- Upright link between a gantry's hanger plate and the guide block that runs on the rail above; it also holds the stand of a squaring shaft.
- Datum: the middle one of three M12 threads in the hanger plate, in a level row 40 apart.
- 130 above the datum: the underside of the block's seat plate, 120 long, to be welded on.
- 170 forward and 85 up: centre of a stand block, 120 long and 50 high, on four M10 screws, 90 × 26.
- Loads: 2.5 kN hanging from the guide block. The shaft's pinion pushes 1.5 kN along the rail, either way, in a plane 72 to the side of this part and 80 above the stand block's centre.
- One is used on each side of the gantry, left and right.
- Four a year.

Everything it joins lies in one plane, so it is a flat plate, laser cut from 12 mm S235. A flat plate also turns over, and one shape serves left and right.

The body is 120 wide and 160 high, as long as the seat plate that is welded on top. An arm reaches forward to the stand block. The pinion's offset bends this arm sideways: 1.5 kN × 72 mm = 108 N m. At the block's edge the arm is 71 high, so its section modulus is 71 × 12² / 6 = 1700 mm³ and the stress about 63 MPa. The push also runs 91 above the middle of this section and bends it edgewise: 1.5 kN × 91 mm = 137 N m on 12 × 71² / 6 = 10 100 mm³ gives 14 MPa, and the plain pull adds 2. Together that is about 79 MPa, a third of the 235 MPa at which S235 yields. The lower edge slopes down toward the M12 row, so the arm deepens where the moment goes into the body.

The holes are 13.5 for M12 and 11 for M10, which leaves some play to set the part before tightening.

CAD program (build123d, mm):

```python
"""Front tongue. The origin is the middle of the body's lower edge, at half thickness, 30 below the datum (the middle M12); -y is forward, z up."""

from build123d import *

RIGHT = (1, 0, 0)
SIDES = (-1, 1)
CLEAR = {4: 4.5, 5: 5.5, 6: 6.6, 8: 9, 10: 11, 12: 13.5, 16: 17.5}  # ISO 273 medium
HANGING = (Align.CENTER, Align.CENTER, Align.MAX)


def row(count, pitch, middle=0):
    return [middle + (k - (count - 1) / 2) * pitch for k in range(count)]


def grid(a, b):
    return [(i * a / 2, j * b / 2) for i in SIDES for j in SIDES]


BEAM_Y = 430
TONGUE_T = 12
TONGUE_W = 120
TONGUE_Z = 374
TONGUE_H = 160
TONGUE_BOLT_Z = 30
TONGUE_BOLTS = row(3, 40)
SYNC_Y = -600
STAND_BLOCK = (120, 50)
STAND_BLOCK_Z = 489
STAND_BOLTS = grid(90, 26)


def drill(points, out, diameter, depth):
    """Holes into the face that looks toward out. A hole of a thread's size is tapped."""
    with Locations(*[Plane(origin=p, z_dir=out) for p in points]):
        Cylinder(diameter / 2, depth, align=HANGING, mode=Mode.SUBTRACT)


def sideways(points, x, y=0, z=0):
    return [(x, y + u, z + v) for u, v in points]


def outline(points, radius=0):
    """A face through the points, with rounded corners."""
    turn = sum(a[0] * b[1] - a[1] * b[0] for a, b in zip(points, points[1:] + points[:1]))
    face = Face(Wire.make_polygon(points if turn > 0 else points[::-1]))
    return face.fillet_2d(radius, face.vertices()) if radius else face


stand_y = SYNC_Y + BEAM_Y

stand_z, (width, height) = STAND_BLOCK_Z - TONGUE_Z, STAND_BLOCK
with BuildPart() as tongue:
    with BuildSketch(Plane.YZ):
        Rectangle(TONGUE_W, TONGUE_H, align=(Align.CENTER, Align.MIN))
        fillet(vertices().group_by(Axis.Y)[0], 15)
        if stand_y:
            add(outline([(0, stand_z + height / 2), (stand_y - width / 2, stand_z + height / 2), (stand_y - width / 2, stand_z - height / 2), (stand_y, stand_z - height / 2), (0, TONGUE_BOLT_Z)], 5))
        with Locations(*[(y, TONGUE_BOLT_Z) for y in TONGUE_BOLTS]):
            Circle(CLEAR[12] / 2, mode=Mode.SUBTRACT)
    extrude(amount=TONGUE_T / 2, both=True)
    if stand_y is not None:
        drill(sideways(STAND_BOLTS, TONGUE_T / 2, stand_y, stand_z), RIGHT, CLEAR[10], TONGUE_T)

result = tongue.part
```
